Two limit switches inside a lifting column need a carrier; one per column, 100 a year. Datum: column axis, z from the floor, millimetres.

The carrier lies against the inner face (x=21) of a closed bay in an extruded tube, whose end wall is at y=−97. The bay can be reached only from the tube's open ends. Countersunk M4 screws come through the wall at y=−91, z=320, 348, 376 and 404.

The switches are 8 thick and 18 long. Each takes two M3 screws, 12 apart in z, centred at y=−78, z=205 and z=440. The sensing face looks toward the column axis, 7 mm inward of the screws, and has a range of 4 mm. A moving flag, x −4 to 12, reaches out to y=−69 and must pass freely. At the bottom of travel a guide block comes down to z=458. There is no load beyond the switches' own weight.

Nobody can screw a switch in place inside a closed bay. So both switches go on one bar at the bench, the bar slides in from the tube's end, and screws from outside hold it. This also fixes the 235 mm between the switches in one part.

The bar is sawn 6061, 8 × 26 × 258 mm, then drilled and tapped. Eight millimetres gives the M4 screws a full thread and puts the switches' seat at x=13. From there they stand out to x=5, across the flag's width but beyond its tip: their sensing faces at y=−71 stay 2 mm off it, well within range. Its inner edge at y=−70 stays 1 mm off the flag's tip, and its outer edge 1 mm off the end wall.

It runs from z=192 to 450. That backs both switches over their full length and ends 8 mm below the guide block.

CAD program (FreeCAD, mm):

```python
"""Switch rail."""

import FreeCAD as App
import Part
from FreeCAD import Vector

BAY_W = 50
BAY_WALL = 4
MIDDLE_Z = (420, 895)
MIDDLE_FOOT_T = 10
STAGE_DOWN, STAGE_UP = 205, 20
SWITCH_RAIL_Z, SWITCH_RAIL_SCREW_Z = (192, 450), (320, 348, 376, 404)
MIDDLE_FOOT_Z = MIDDLE_Z[0] - MIDDLE_FOOT_T
LIMIT_Z = (MIDDLE_FOOT_Z - STAGE_DOWN, MIDDLE_Z[0] + STAGE_UP)  # each switch opens as the leading edge of the flag passes its middle
SWITCH_RAIL_T = 8
SWITCH_RAIL_A = (70, 96)
SWITCH_SCREW_A = 91
LIMIT_A = 78
LIMIT_SCREWS = [(-6, 0), (6, 0)]
X = Vector(1, 0, 0)


def holes(d, depth, way, points):
    """Cylinders to cut, from their mouths at the points down against way."""
    return [Part.makeCylinder(d / 2, depth, point, -way) for point in points]


def block(x, y, z):
    """A box between the two ends of x, y and z."""
    return Part.makeBox(abs(x[1] - x[0]), abs(y[1] - y[0]), abs(z[1] - z[0]), Vector(min(x), min(y), min(z)))


SWITCH_RAIL_X = BAY_W / 2 - BAY_WALL

rail = block((SWITCH_RAIL_X - SWITCH_RAIL_T, SWITCH_RAIL_X), [-a for a in SWITCH_RAIL_A], SWITCH_RAIL_Z)
rail = rail.cut(holes(4, SWITCH_RAIL_T, X, [Vector(SWITCH_RAIL_X, -SWITCH_SCREW_A, z) for z in SWITCH_RAIL_SCREW_Z]))
rail = rail.cut(holes(3, SWITCH_RAIL_T, X, [Vector(SWITCH_RAIL_X, -LIMIT_A, z + up) for z in LIMIT_Z for up, _ in LIMIT_SCREWS]))

result = rail
Part.show(result)
```
